- Closes the rear of a drone's pod and carries its 2.8 kg petrol engine, whose centre of mass lies about 115 mm behind it.
- Datum: crankshaft axis; x right, z up, in mm.
- Pod inside at the rear face: a rounded rectangle, 210 wide, from z −100 to +74, widening forwards.
- Engine mounts: M6 studs at x ±60, z −71 and +53. Safety bolt M6 at (−28, +59).
- Power unit in front, at (0, −54): M4 screws at x ±49; its 62 × 34 cooling fins must reach the outside air.
- Ignition unit in front: M4 at (±34, +31). Rear cover: M4 at (28, +58).
- Leads and hoses: two 30 mm grommets at (±68, −4).
- Loads: thrust 130 N forwards, 5.7 N m torque, 3.5 g.
- Fuel, oil, engine heat. 80 a year.

The loads are modest. At 3.5 g the engine weighs 96 N, and 96 × 115 / 124 gives 89 N on a pair of mounts. What sets the thickness is the screws: 9 mm birch plywood takes threaded inserts 8 mm long for the M4 screws, in 6.5 mm pilot holes. Its thick edge also bonds to the pod's shell at the sides and bottom, where a thin metal plate would need a flange.

Everything is a through cut in one flat outline, so a laser makes it in one pass. The outline follows the pod at its narrower rear face, less 0.2 mm for glue. The edge is cut square while the pod widens forwards, so at the front face the gap has grown to about 2 mm at the sides and 3.5 mm at the bottom; it is filled with thickened epoxy.

The five M6 holes are 6.6 mm, clearance only; their threads sit in metal plates bonded to the front, so the engine can be fitted from outside. A 64 × 36 window passes the cooling fins with 1 mm all round. Paint keeps fuel and oil out of the wood. How long it resists a fire has to be tested.

CAD program (FreeCAD, mm):

```python
"""Firewall. X right, Y up from the ground, Z aft from the front face; the crankshaft's axis, the brief's datum, is at X = 0, Y = 384."""

import math
import FreeCAD as App
import Part
from FreeCAD import Vector

SIDES = (1, -1)  # right, left
GLUE = 0.1  # bond line
CLEAR = {2.5: 2.9, 3: 3.4, 4: 4.5, 5: 5.5, 6: 6.6}  # clearance holes, ISO 273
WOOD_PILOT = 6.5
FIREWALL_Y, NOSE_Y, POD_WALL = -315, 806, 1
POD_ROWS = ((-345, 296, 447, 99, 3.4), (FIREWALL_Y, 283, 459, 106, 3.4), (-235, 257, 483, 118, 3.4), (-170, 256, 489, 121, 3.4), (-50, 254, 481, 123, 3.4), (150, 250, 488, 128, 3.2),
            (290, 247, 503, 138, 2.8), (420, 245, 527, 149, 2.4), (540, 245, 525, 150, 2.3), (660, 255, 490, 130, 2.2), (740, 283, 449, 93, 2.1), (785, 314, 408, 54, 2), (NOSE_Y, 332, 390, 32, 2))
FIREWALL_T = 9
HUMP_SCREW_AT = (28, 442)
POWER_UNIT, POWER_UNIT_AT, IGNITION, IGNITION_AT = (86, 56, 26), (0, 330), (56, 36, 20), (0, 415)  # on the firewall: x, z
EAR, HEAT_SINK = (12, 16, 2), (62, 34, 21)  # the power unit's fins stand through the firewall, in the air that the pusher draws
FIREWALL_WAYS = ((-68, 380), (68, 380))
GROMMET_D = 30
ISOLATOR_X = 60
ISOLATOR_Z = (313, 437)
KEEPER_AT = (-28, 443)
FAR = 1000  # reaches past any piece


def spline(points, start, end):
    """A smooth cubic edge through points at parameters 0, 1, 2 and so on, with these derivatives at its ends."""
    last = len(points) - 1
    poles = list(points)
    for _ in range(50):
        poles[0] = (points[0] * 3 + start - poles[1]) * 0.5
        for k in range(1, last):
            poles[k] = (points[k] * 6 - poles[k - 1] - poles[k + 1]) * 0.25
        poles[last] = (points[last] * 3 - end - poles[last - 1]) * 0.5
    poles = [points[0], points[0] + start * (1 / 3), *poles[1:last], points[last] - end * (1 / 3), points[last]]
    curve = Part.BSplineCurve()
    curve.buildFromPolesMultsKnots(poles, [4] + [1] * (last - 1) + [4], [float(k) for k in range(last + 1)], False, 3)
    return curve.toShape()


def section(x, y0, y1, z0, z1, n, mid, slope):
    """The outline across X at x: y0 to y1 wide at height mid, z0 to z1 high. n: 2 an ellipse, 3 full, 6 nearly square. Both halves lean in from mid by slope, the draft."""
    y, half, edges = (y0 + y1) / 2, (y1 - y0) / 2, []
    for high in (z1 - mid, z0 - mid):
        lean = min(slope * abs(high), 0.6 * half)
        turns = [k * math.pi / 400 for k in range(401)]
        rise = [abs(math.sin(t)) ** (2 / n) if 0 < k < 400 else 0 for k, t in enumerate(turns)]
        fine = [Vector(x, y + (half - lean * r) * math.copysign(abs(math.cos(t)) ** (2 / n), math.cos(t)), mid + high * r) for t, r in zip(turns, rise)]
        run = [0]
        for a, b in zip(fine, fine[1:]):
            run.append(run[-1] + (b - a).Length)
        points = [fine[0]]
        for k in range(1, 12):
            s = run[-1] * k / 12
            i = max(j for j, r in enumerate(run) if r <= s)
            points.append(fine[i] + (fine[i + 1] - fine[i]) * ((s - run[i]) / (run[i + 1] - run[i])))
        points.append(fine[-1])
        speed = run[-1] / 12 / math.hypot(lean, high)
        edges.append(spline(points, Vector(0, -lean, high) * speed, Vector(0, -lean, -high) * speed))
    return Part.Wire(edges)


def rounded(s, depth):
    """Rows that close the end s over depth with a dome."""
    x, y0, y1, z0, z1, n, mid = s
    y, out = (y0 + y1) / 2, []
    for f in (0.12, 0.2, 0.3, 0.4, 0.5, 0.6, 0.7, 0.8, 0.87, 0.93, 0.97, 0.99, 1):
        out.append((x + depth * (1 - math.sqrt(1 - f * f)), y + (y0 - y) * f, y + (y1 - y) * f, mid + (z0 - mid) * f, mid + (z1 - mid) * f, n, mid))
    return out


def even(rows, count=40):
    """Rows at even steps, on curves that pass through the given ones and never overshoot them: a loft through uneven sections bulges."""
    steps = [math.hypot(b[0] - a[0], max(abs(v - u) for u, v in zip(a[1:5], b[1:5]))) for a, b in zip(rows, rows[1:])]
    rates = [[(v - u) / h for u, v in zip(a, b)] for a, b, h in zip(rows, rows[1:], steps)]
    slopes = [rates[0], *([2 * p * q / (p + q) if p * q > 0 else 0 for p, q in zip(a, b)] for a, b in zip(rates, rates[1:])), rates[-1]]
    out = []
    for i in range(count):
        s, k = i * sum(steps) / (count - 1), 0
        while k < len(steps) - 1 and s > steps[k]:
            s, k = s - steps[k], k + 1
        t, h = s / steps[k], steps[k]
        out.append([(1 + 2 * t) * (1 - t) ** 2 * a + t * (1 - t) ** 2 * h * p + t * t * (3 - 2 * t) * b + t * t * (t - 1) * h * q for a, b, p, q in zip(rows[k], rows[k + 1], slopes[k], slopes[k + 1])])
    return out


def laid(rows, wall, depth, past=1.0):
    """Even rows of the room inside that wall: it runs past the open first end, and a dome closes the last."""
    def slope(k, i):
        a, b = rows[max(k - 1, 0)], rows[min(k + 1, len(rows) - 1)]
        return (b[i] - a[i]) / (b[0] - a[0])

    inner = [(r[0], *(r[i] + wall * math.hypot(1, slope(k, i)) * (1 if i % 2 else -1) for i in range(1, 5)), *r[5:]) for k, r in enumerate(rows)]
    first = (inner[0][0] - past, *inner[0][1:])
    last = (inner[-1][0] - wall, *inner[-1][1:])
    return even([first, *inner[1:-1], *reversed(rounded(last, -(depth - wall)))])


def pod_body(wall, draft=2):
    """The room inside the pod's wall, a smooth solid: X forward, Y up, Z right."""
    rows = laid([(y, low, high, -w, w, n, 0) for y, low, high, w, n in POD_ROWS], wall, 8)
    near = [(rows[max(k - 1, 0)], rows[min(k + 1, len(rows) - 1)]) for k in range(len(rows))]
    steep = [min(math.hypot(1, max(abs(b[1] - a[1]), abs(b[2] - a[2])) / (b[0] - a[0])), 4) for a, b in near]
    wires = [section(*r, math.tan(math.radians(draft)) * s) for r, s in zip(rows, steep)]
    return Part.makeLoft(wires, True, False, False, 8)


def lining(y, thickness, inset=2 * GLUE, count=40):
    """The largest flat piece of that thickness, with its aft face at y, that lies inside the pod, less inset."""
    room = pod_body(POD_WALL)

    def edge_at(x, steps):
        """Points at even steps up the right side of the room at x, each with the direction of the edge there."""
        corners = [Vector(x, a * FAR, b * FAR) for a, b in ((-1, -1), (1, -1), (1, 1), (-1, 1), (-1, -1))]
        cut = room.common(Part.Face(Part.makePolygon(corners)))
        right = max((e for e in cut.Edges if e.CenterOfMass.z > 1), key=lambda e: e.Length)
        curve = right.Curve
        start, end = right.ParameterRange
        length = curve.length(start, end)
        spots = []
        for k in range(steps + 1):
            t = curve.parameterAtDistance(length * k / steps, start)
            p, way = curve.value(t), curve.tangent(t)[0]
            spots.append((Vector(p.z, p.y, 0), Vector(way.z, way.y, 0)))
        if spots[0][0].y > spots[-1][0].y:
            spots = [(p, way * -1) for p, way in reversed(spots)]
        return spots

    first = edge_at(y + thickness, count)
    other = [p for p, way in edge_at(y, 10 * count)]
    points = []
    for k, (p, way) in enumerate(first):
        inward = Vector(-way.y, way.x, 0)
        step = (min(other, key=lambda q: (q - p).Length) - p).dot(inward)
        p = p + inward * (max(step, 0) + inset)
        points.append(Vector(p.x if 0 < k < count else 0, p.y, 0))
    edges = []
    for side in SIDES:
        curve = Part.BSplineCurve()
        curve.interpolate([Vector(side * p.x, p.y, 0) for p in points])
        edges.append(curve.toShape())
    return Part.Face(Part.Wire(edges))


def ear_screws(size):
    """Where two M4 screws hold a unit by its ears."""
    return [(side * (size[0] + EAR[0]) / 2, 0) for side in SIDES]


ISOLATORS = [(side * ISOLATOR_X, z) for z in ISOLATOR_Z for side in SIDES]
UNIT_SCREWS = [(at[0] + x, at[1] + z) for size, at in ((POWER_UNIT, POWER_UNIT_AT), (IGNITION, IGNITION_AT)) for x, z in ear_screws(size)]

wall = lining(FIREWALL_Y, FIREWALL_T).extrude(Vector(0, 0, FIREWALL_T))

holes = []
for spots, diameter in (
    ([*ISOLATORS, KEEPER_AT], CLEAR[6]),
    (FIREWALL_WAYS, GROMMET_D),
    ([*UNIT_SCREWS, HUMP_SCREW_AT], WOOD_PILOT),
):
    for x, y in spots:
        holes.append(Part.makeCylinder(diameter / 2, FIREWALL_T + 2, Vector(x, y, -1)))

width, height = HEAT_SINK[0] + 2, HEAT_SINK[1] + 2
window = Part.makeBox(width, height, FIREWALL_T + 2, Vector(POWER_UNIT_AT[0] - width / 2, POWER_UNIT_AT[1] - height / 2, -1))
holes.append(window.makeFillet(2, [e for e in window.Edges if e.BoundBox.ZLength > 1]))

result = wall.cut(holes)
Part.show(result)
```
